A model truck's steered axle needs two half shafts, 400 a year, which take up to 2 N m from the differential to the steering joints. Use one design for both sides.

z runs outward from the axle's centre, in mm:
- 1.5 to 8.5: side gear, bore 5 with flats 4 apart.
- 8.7 to 14.3: the differential case's journal, bore 5, in which the shaft turns.
- 14.4 to 30: on the left only, a lock sleeve with the same bore, which slides 2.2 along the shaft.
- 30 to 35: the sleeve's spring, 5.9 inside and 6.7 outside, which pushes against the shaft at 35.
- 36 to 46: the axle tube narrows to a bore of 8.5.
- 46 to 50: ball bearing 5 x 10 x 4, inner ring 7 across.
- 50 to 56: the joint's yoke, bore 5.03 with flats 4.03 apart. Beyond 56 the joint turns. An M3 set screw presses on a flat at 53.

The shaft runs in grease.

The flats do the work. At 2 N m, the 7 mm in the side gear see a peak pressure of about 190 MPa at their edges, and the sleeve must still slide on them. I therefore take 42CrMo4, turn and mill it, harden it to 50 HRC and grind the fits. In torsion, even a 4 mm round would see only 160 MPa.

The inner length is 4.95 mm thick with flats 3.95 apart, running to z 31, so gear and sleeve slide on freely. From 35 to 45.5 a 7.5 mm collar gives the spring its seat and clears the tube by 0.5 mm all round. It ends in a 6.3 mm step, which touches only the bearing's inner ring.

The journal beyond is a full 5 mm for a tight ring. Flats 3.97 apart start at the bearing's outer face and carry the yoke, which keeps the ring against the step. The shaft ends at 55.7, 0.3 mm short of the turning joint.

CAD program (CadQuery, mm):

```python
"""Front half shaft."""

import cadquery as cq

RUN = 0.05
SHAFT_D = 5
FLATS = 4
YOKE_L = 12
KINGPIN_X = 62
SIDES = (-1, 1)


def flats(a, b, across=FLATS, out=5):
    """Two flats, facing y, on a shaft along z."""
    return (
        cq.Workplane("XY", origin=(0, 0, a))
        .pushPoints([(0, s * (across + out) / 2) for s in SIDES])
        .rect(2 * out, out)
        .extrude(b - a)
    )


RACE_SHOULDER = 6.3
FRONT_TUBE_END = KINGPIN_X - YOKE_L
SPRING_SEAT_X = 35
HALF_SHAFT_START, HALF_SHAFT_FLATS, FRONT_SHAFT_END = 1.5, 31, FRONT_TUBE_END + 5.7

stock = 0
lead = 0.5
shoulder = FRONT_TUBE_END - 4
heel_r = (SHAFT_D - RUN + stock) / 2
end_r = (SHAFT_D + stock) / 2

# Through the side gear and the lock sleeve, then a collar for the lock's spring and the bearing
profile = [
    (0, HALF_SHAFT_START),
    (heel_r - lead, HALF_SHAFT_START),
    (heel_r, HALF_SHAFT_START + lead),
    (heel_r, SPRING_SEAT_X),
    (7.5 / 2, SPRING_SEAT_X),
    (7.5 / 2, shoulder - 0.5),
    (RACE_SHOULDER / 2, shoulder - 0.5),
    (RACE_SHOULDER / 2, shoulder),
    (end_r, shoulder),
    (end_r, FRONT_SHAFT_END - lead),
    (end_r - lead, FRONT_SHAFT_END),
    (0, FRONT_SHAFT_END),
]

# Hardened to 50 HRC
result = (
    cq.Workplane("XZ")
    .polyline(profile)
    .close()
    .revolve(360, (0, 0), (0, 1))
    .cut(flats(0, HALF_SHAFT_FLATS, FLATS - RUN + stock))
    .cut(flats(FRONT_TUBE_END - 0.1, KINGPIN_X, FLATS - 0.03))
)
```
